We need a flat connector between the wire links of a dog collar and a webbing strap. On one side two runs of 3.2 mm wire, 13.4 mm apart, curl through it with 2.6 mm inside radius. On the other, 15 mm webbing is wound round it in two layers, 3.04 mm together, with an inside loop radius of 3 mm. The webbing is fed through by hand and swings 60 degrees either way. The wire goes in end first, past its own bends.

The steady pull is 400 N from wire to webbing. Nothing may chafe the strap, and the piece is often wet. Yearly need: 80,000.

Pierced and blanked from 2 mm annealed 304, then tumbled until the strap's opening is smooth.

The webbing bar decides the strength. It is 5.2 mm wide, which with 2 mm of thickness just turns inside the 3 mm loop: its half-diagonal is 2.8 mm. Even with its ends taken as free, 400 N bends it with about 1,200 N·mm on 9 mm³, or 133 MPa against a yield of 215.

The opening is 16 mm wide, half a millimetre more than the webbing on each side. It is 11 mm long, so the second layer feeds through easily. Its far end is almost a half circle, which leads the pull round into the 3.5 mm side rails.

The wire holes are 3.8 mm, to pass over the wire's bends. The 3.8 mm of steel behind them fits inside the curl, and 2.9 mm remains at the sides, enough for the punch.

CAD program (OpenSCAD, mm):

```openscad
// End plate.

$fn = 96;

HINGE_HALF = 7;
HOOK_R = 4.2;
SPLAY = 4;
END_HALF = HINGE_HALF - HOOK_R * tan(SPLAY);
PLATE = 2;
LINK_HOLE = 3.8;
END_W = 23;
END_R = 4;
END_BACK = 1.5;
END_SPAN = 29;
OPENING = 11;
WEB_W = 15;
BAR = 5.2;
SLOT_W = WEB_W + 1;
SLOT_R = 1.2;

END_HOLES = [[HOOK_R, -END_HALF], [HOOK_R, END_HALF]];

module opening() {
    nose_r = SLOT_W / 2 - 0.1;

    translate([END_SPAN - BAR / 2 - OPENING, 0])
        hull() {
            // round nose, only its -x half
            intersection() {
                hull()
                    for (y = [-1, 1])
                        translate([nose_r, y * (SLOT_W / 2 - nose_r)])
                            circle(r = nose_r);
                translate([0, -SLOT_W / 2])
                    square([nose_r, SLOT_W]);
            }
            // small corners at the bar
            for (y = [-1, 1])
                translate([OPENING - SLOT_R, y * (SLOT_W / 2 - SLOT_R)])
                    circle(r = SLOT_R);
        }
}

module holes() {
    for (p = END_HOLES)
        translate(p)
            circle(d = LINK_HOLE);
}

module outline() {
    translate([-END_BACK + END_R, -END_W / 2 + END_R])
        offset(r = END_R)
            square([END_BACK + END_SPAN + BAR / 2 - 2 * END_R, END_W - 2 * END_R]);
}

module plate() {
    linear_extrude(height = PLATE)
        difference() {
            outline();
            opening();
            holes();
        }
}

plate();
```
